- Keeps an aluminium piston from touching the honed aluminium bore of an electric cylinder.
- Bore: 50 mm, with a small chamfer at its mouth and two opposite keyways, 8.3 mm wide, along its whole length.
- Piston: 49 mm across, in one piece, with a groove 46.8 mm in diameter and 10 mm wide for each ring.
- The piston slides up to 160 mm, at 250 mm/s at most, and does not turn.
- Side load: up to 3.0 kN on one ring for short moments, with the rod fully out.
- Room temperature, some warmth from hours of use. Grease from the ball nut may reach it.
- Two rings a cylinder, four cylinders a rig: 2,400 a year.

Acetal slides easily on honed aluminium and is stiff enough to centre the piston. The ring is turned from tube to 49.8 mm outside, 0.2 mm under the bore. It stands 0.4 mm proud of the piston all round, so the metals stay apart.

The piston is in one piece, so the ring has to open. A 2 mm slit lets it spring over the 49 mm body into its groove. With a wall of only 1.5 mm the bending strain is well under 1%. The slit also leaves room for the ring to grow when warm.

It is 9.8 mm wide, which leaves 0.2 mm of play in the groove. A 1 mm lead-in on the lower edge helps it into the bore. The ring has no support over a keyway, so the worst load is one toward it: 3.0 kN / ((49.8 - 8.3) x 8.8) = 8.2 MPa on the straight part. That is fine for moments; wear over long use has to be tested.

CAD program (CadQuery, mm):

```python
"""Wear ring."""

import cadquery as cq

RING_OD = 49.8
RING_ID = 46.8
RING_W = 9.8
RING_GAP = 2
RING_OUT = [(RING_OD - 0.8, 0), (RING_OD, 1), (RING_OD, RING_W)]
RING_IN = [(RING_ID, 0), (RING_ID, RING_W)]

ring = (
    cq.Workplane("XZ")
    .polyline([(d / 2, z) for d, z in RING_OUT + RING_IN[::-1]])
    .close()
    .revolve(360, (0, 0), (0, 1))
)
gap = cq.Workplane("XY").box(RING_GAP, 10, 3 * RING_W).translate((0, RING_OD / 2, 0))
ring = ring.cut(gap)  # it opens here to go over the piston

result = ring
```
